- Pivot that joins a push link to a lever in the feed drive of a tape feeder. Each feeder has two such joints, so 6,000 a year.
- Lever: hardened sheet 1.5 mm thick, with a 3 mm hole countersunk to 4 mm at 90 degrees on the face away from the link. At one of the joints a toothed wheel turns 1.7 from that face and passes over the hole's edge.
- Link: hardened sheet 1.5 thick with a ground 4 mm eye and an end 8.4 wide. It runs 0.2 from the lever and must not come off.
- Motion: up to about 20 degrees each way, four times a second.
- Load: 39 N from the air piston, levered 27 to 13, puts 39 x 27/13 = 81 N on the joint when the stroke stands against its stop.
- Permanent joint, assembled on the bench. Indoors, lightly greased.

An M3 nut, 2.4 thick, would foul the wheel 1.7 behind the lever, so the joint is a rivet whose tail is set into the countersink and finishes flush.

The pivot itself must not be squeezed when the tail is set. The 3 mm shank therefore steps up to a 3.95 journal, whose shoulder seats on the lever. The journal is 1.8 long for a 1.5 link, which leaves 0.3 of side play, and 0.05 in the eye. A head 6.5 across and 0.8 thick overlaps the eye by 1.25 all round.

Bending is greatest where the shank enters the lever. With the link's middle up to 1.05 out, 81 x 1.05/2.65 gives 32 MPa, which is low.

The two ends want opposite things: a hard bearing and a soft tail. C10C sets without splitting, and its journal can be case-hardened and ground. The shank is masked from the carbon meanwhile, or the tail would harden too and split when set. The rivet is turned with a plain 3 mm shank 1.7 long, and blackened against rust. The 0.2 that stands out of the lever fills the countersink when the tail is set, and the model shows it so.

The model, in build123d:

```python
"""Link rivet, drawn with its tail set. The shoulder that seats on the lever is at z = 0, the head above it."""

from build123d import *

T = 1.5  # levers and links
RUN = 0.05
PIN_D = 4
SHANK_D = 3


def spindle(z, *steps, bore=0):
    """A round piece from z upward; each step is (diameter, length), or (diameter, length, diameter at its end) for a cone."""
    points = [(bore / 2, z)]
    for d, length, *end in steps:
        points += [(d / 2, z), ((end or [d])[0] / 2, z + length)]
        z += length
    with BuildPart() as piece:
        with BuildSketch(Plane.XZ):
            Polygon(*dict.fromkeys(points), (bore / 2, z), align=None)
        revolve(axis=Axis.Z)
    return piece.part


def tail(d, grip, sink=0.5):
    return (d + 2 * sink, sink, d), (d, grip - sink)


def head(d, height, edge=0.3):
    return (d, height - edge), (d, edge, d - 2 * edge)


result = spindle(-T, *tail(SHANK_D, T), (PIN_D - RUN, T + 0.3), *head(6.5, 0.8))
```
